This piece carries the load of a hollow servo actuator and turns in its two bearings at up to 3,200 rpm. It sees 0.9 N m and 200 N sideways at the output face. Distances run back from that face, in mm.

- Customer's load: four M3 screws on a 25 circle, reaching 4 in; spigot 16 × 2; a 3 mm pin on that circle, midway between two screws.
- Rotor sleeve: 50 outside, bore 45.1, front end at 2.
- Ball bearings, bore 15: 7 to 11 and 25.5 to 29.5. The front inner ring is 17.04 outside.
- Fixed hub and coils: nothing may touch them from 7 back.
- Wave washer between two shims, bores 15.2 and up: 29.5 to 31.1.
- Circlip DIN 471 15 × 1: 31.1 to 32.1.
- Encoder wheel, bore 13.7: front face at 33.2.
- Fixed cover: at 39.5.

A 10 mm cable bundle passes through. Keep it light. Indoors, 10 to 35 °C; 1,000 a year.

Flange and hollow shaft are one piece of 6061-T6, so no joint can spoil the line between load and bearings. It is turned from bar, with journals, shoulders and spigot cut in one chucking; pocket and holes are milled.

The bore is 12 mm. The journal is 14.98 mm, to be bonded in the bearings, and its wall of 1.5 mm sees 200 N × 9 mm / 194 mm³ = 9 MPa at the front bearing. A shoulder of 16.8 mm bears on the inner ring only and holds the boss 0.5 mm off the fixed hub.

The 45.07 mm spigot is bonded into the sleeve, since aluminium pressed into steel would loosen in the cold. Between spigot and boss a pocket leaves a 1.5 mm web and saves about 12 g. The boss has lobes round the threads and the pin hole, so they keep their metal.

The pilot is 16 mm and 2.5 mm deep, so the load seats on the face.

CAD program (build123d, mm):

```python
"""Output flange. Its output face lies at z = 0, and the shaft runs back towards -z.

Stations (_AT, _END) are measured forward from the actuator's mounting face, which lies LENGTH behind the output face.
"""

import math
from build123d import *

DIAMETER = 50
LENGTH = 46
BORE = 12
EDGE = 0.5  # chamfer of the front outer edge, of the pilot's mouth and of the bore's front mouth
SEAM = 0.15  # chamfer where two outer pieces meet
LEAD_IN = 0.3  # chamfer at seats and spigots
END_GAP = 0.5  # along the axis; the toleranced lengths and the front bearing's width close it by 0.37 at most
COLLAR_END = 6.5
M3, M3_DRILL, M3_MOUTH = 3, 2.5, 3.4
BEARING_BORE = 15
BEARING_W = 4
REAR_BEARING_AT, FRONT_BEARING_AT = 16.5, 35
HUB_END = FRONT_BEARING_AT + BEARING_W
BEARING_BOND = 0.02  # play for the compound
JOURNAL_D = BEARING_BORE - BEARING_BOND
ABUTMENT_D = 16.8  # bears on the front inner ring
WAVE_HIGH = 1
SHIM_T = 0.3
WAVE_AT = REAR_BEARING_AT - SHIM_T - WAVE_HIGH
CLIP_T, CLIP_GROOVE_D, CLIP_GROOVE_W = 1, 14.3, 1.1  # DIN 471 15 x 1
CLIP_AT = WAVE_AT - SHIM_T - CLIP_T
RIM_AT = 44
REGISTER_D = 45.1  # the rotor sleeve's bore, which takes the spigot
SPIGOT_D = REGISTER_D - 0.03  # bonded into the sleeve: aluminium pressed into steel would come loose in the cold
BOSS_D, BOSS_AT = 23.4, HUB_END + 0.5  # boss and spigot end at the same station
LOBE_D, LOBE_ROOT = 6, 1.7  # the boss has a lobe round each output thread and the pin hole
OUTPUT_CIRCLE, OUTPUT_HOLES, OUTPUT_THREAD, OUTPUT_DRILLED = 25, 4, 4.4, 5.2
PILOT_D, PILOT_DEEP = 16, 2.5  # centres the load, as ISO 9409-1 has it for this circle
DOWEL_D, DOWEL_DRILL, DOWEL_DEEP, DOWEL_LOBE = 3, 2.8, 4.4, 5  # clocks the load
WEB_D, WEB_AT = 42.6, 44.5  # a ring-shaped pocket leaves a thin web between boss and spigot
SHAFT_AT = COLLAR_END + END_GAP
RING_T = 1.5
RING_AT = 10.5
CARRIER_BORE, CARRIER_T = 13.7, 0.8
CARRIER_END = RING_AT + RING_T + CARRIER_T
BOND = 0.04  # play of a bonded seat


def polar(radius, angle, side=0):
    """The point at that radius and angle, moved by side square to the radius."""
    c, s = math.cos(math.radians(angle)), math.sin(math.radians(angle))
    return radius * c - side * s, radius * s + side * c


OUTPUT_SPOTS = [polar(OUTPUT_CIRCLE / 2, 45 + 360 / OUTPUT_HOLES * k) for k in range(OUTPUT_HOLES)]
DOWEL_SPOT = polar(OUTPUT_CIRCLE / 2, 0)


def half_section(corners, start=0):
    """The section of a turned piece through corners (diameter, station, chamfer), with z = 0 at station start."""
    with BuildSketch(Plane.XZ) as section:
        Polygon(*[(d / 2, z - start) for d, z, *_ in corners], align=None)
        for d, z, size in (c for c in corners if len(c) == 3):
            chamfer(section.vertices().sort_by_distance((d / 2, z - start, 0))[0], size)
    return section.sketch


def blind_hole(d, thread, core, drilled):
    """A tapped or reamed hole that runs from z = 0 towards +z, with the drill's point."""
    with BuildPart() as hole:
        revolve(half_section([(0, 0), (d, 0), (d, thread), (core, thread), (core, drilled), (0, drilled + core / 2 * math.tan(math.radians(20)))]), Axis.Z)
    return hole.part


def sink(d):
    """A 90 degree countersink that runs from z = 0 towards +z."""
    with BuildPart() as cone:
        Cone(d / 2, 0, d / 2, align=(Align.CENTER, Align.CENTER, Align.MIN))
    return cone.part


def boss_outline(grow=0):
    """The boss with its lobes, larger all round by grow."""
    lobes, radius = [*[(spot, LOBE_D) for spot in OUTPUT_SPOTS], (DOWEL_SPOT, DOWEL_LOBE)], BOSS_D / 2 + grow
    with BuildSketch() as outline:
        Circle(radius)
        for spot, d in lobes:
            with Locations(spot):
                Circle(d / 2 + grow)
        if grow < LOBE_ROOT:
            fillet([v for v in outline.vertices() if abs(math.hypot(v.X, v.Y) - radius) < 0.01 and any(abs(math.dist((v.X, v.Y), spot) - d / 2 - grow) < 0.01 for spot, d in lobes)], LOBE_ROOT - grow)
    return outline.sketch


seat, groove_end, pilot_at = CARRIER_BORE - BOND, CLIP_AT + CLIP_GROOVE_W, LENGTH - PILOT_DEEP
with BuildPart() as flange:
    revolve(half_section([
        (BORE, SHAFT_AT, LEAD_IN), (seat, SHAFT_AT, LEAD_IN), (seat, CARRIER_END), (JOURNAL_D, CARRIER_END, LEAD_IN),
        (JOURNAL_D, CLIP_AT), (CLIP_GROOVE_D, CLIP_AT), (CLIP_GROOVE_D, groove_end), (JOURNAL_D, groove_end),
        (JOURNAL_D, HUB_END), (ABUTMENT_D, HUB_END), (ABUTMENT_D, BOSS_AT), (SPIGOT_D, BOSS_AT, LEAD_IN), (SPIGOT_D, RIM_AT),
        (DIAMETER, RIM_AT, SEAM), (DIAMETER, LENGTH, EDGE), (PILOT_D, LENGTH, EDGE), (PILOT_D, pilot_at), (BORE, pilot_at, EDGE)], LENGTH), Axis.Z)
    with BuildSketch(Plane.XY.offset(BOSS_AT - LENGTH)):  # the web's pocket
        Circle(WEB_D / 2)
        add(boss_outline(), mode=Mode.SUBTRACT)
    extrude(amount=WEB_AT - BOSS_AT, mode=Mode.SUBTRACT)
    with Locations([Location((x, y, 0), (180, 0, 0)) for x, y in OUTPUT_SPOTS]):
        add(blind_hole(M3, OUTPUT_THREAD, M3_DRILL, OUTPUT_DRILLED), mode=Mode.SUBTRACT)
        add(sink(M3_MOUTH), mode=Mode.SUBTRACT)
    with Locations(Location((*DOWEL_SPOT, 0), (180, 0, 0))):
        add(blind_hole(DOWEL_D, DOWEL_DEEP, DOWEL_DRILL, OUTPUT_DRILLED), mode=Mode.SUBTRACT)
        add(sink(DOWEL_D + 2 * LEAD_IN), mode=Mode.SUBTRACT)

result = flange.part
```
